A gas burner's cabinet draws its air through one end. This panel closes that end, lets the air in and keeps hands out.

- Datum: the frame's centre line and its underside; y is positive to the left, seen from outside.
- The frame is 457 mm wide. A fixed rim below ends at 43 mm, and the top sheet begins at 356 mm.
- M4 screws enter the frame at y = 0 and ±170, at heights of 52 and 343.5 mm, and at y = ±216 at 178 mm. The threads may lie 0.4 mm out of place.
- Frame members cover everything beyond y = ±203, below 64 mm and above 331 mm.
- Air: up to 260 L/s, with at least 22,000 mm² open. No opening may admit a 12 mm finger.
- A gas cock's handle, 50 × 5.5 mm, turns outside the panel about y = 192.5 at 118 mm. It is upright when shut and level when open. The panel must not come off while gas is on.
- An M4 × 12 earth stud is welded to the panel's inner face at y = −182, at a height of 305 mm.
- 100 a year.

The panel carries only itself and an earth stud, so it is a flat 1.5 mm sheet of DC01, laser-cut and powder coated. At 453 × 309 mm it starts 1 mm above the rim and pulls straight off.

Air comes through 72 upright slots of 60 × 6 mm, in three rows of 24. Each opens 352 mm², together 25,400 mm², so even the full 260 L/s enters at 10.2 m/s. A width of 6 mm stops the finger with a wide margin. The 8 mm webs between slots and 20 mm between rows keep the sheet in one piece, and the whole field lies inside the frame's opening.

The cock gets an upright slot of 54 × 10 mm. The shut handle passes with 2 mm to spare round its blade and 1 mm each side of its 8 mm hub. Turned level, its 50 mm length lies across a 10 mm gap and holds the panel on.

The eight screw holes are 5 mm, which gives M4 screws 0.5 mm of play each way.

CAD program (build123d, mm):

```python
"""Intake panel, drawn as seen from outside: x runs to the right, against the brief's y; y is the height over the frame's underside; z points outwards."""

from build123d import *

HEIGHT = 356
DEPTH = 457
TUBE = 25
SHEET = 1.5
PANEL_HOLE = 5  # wide for M4, over a frame that is drilled after welding
PAN_HIGH = 43
SIDE_Y = DEPTH / 2
RAIL_Y = SIDE_Y - TUBE / 2
MID_Z = HEIGHT / 2
HIGH_Z = HEIGHT - TUBE / 2
CROSS_Z = PAN_HIGH + 9
PANEL_HIGH = 350
PANEL_DEEP = 453
PANEL_R = 2
END_PANEL_HIGH = 309  # it ends over the pan's rim and comes straight off
END_PANEL_Z = MID_Z + (PANEL_HIGH - END_PANEL_HIGH) / 2
END_SCREW_Y = [-170, 0, 170]
END_SCREWS = [(y, z) for z in (CROSS_Z, HIGH_Z) for y in END_SCREW_Y] + [(-RAIL_Y, MID_Z), (RAIL_Y, MID_Z)]
SLOT_LONG, SLOT_WIDE, SLOT_PITCH, SLOT_ROWS = 60, 6, 14, 80  # air slots
INTAKE_SLOTS = (24, 3)
GAS_Z = 118
BULKHEAD_HEX = 15
COCK_INLET = 21
COCK_Y = SIDE_Y - BULKHEAD_HEX - COCK_INLET
HANDLE_SLOT = (54, 10)
CUT = Mode.SUBTRACT


def holes(places, d):
    """Round holes in the open sketch."""
    with Locations(*places):
        Circle(d / 2, mode=CUT)


with BuildPart() as panel:
    with BuildSketch():
        with Locations((0, END_PANEL_Z)):
            RectangleRounded(PANEL_DEEP, END_PANEL_HIGH, PANEL_R)
            with GridLocations(SLOT_PITCH, SLOT_ROWS, *INTAKE_SLOTS):
                SlotOverall(SLOT_LONG, SLOT_WIDE, rotation=90, mode=CUT)
        holes(END_SCREWS, PANEL_HOLE)
        with Locations((-COCK_Y, GAS_Z)):
            SlotOverall(*HANDLE_SLOT, rotation=90, mode=CUT)
    extrude(amount=SHEET)

result = panel.part
```
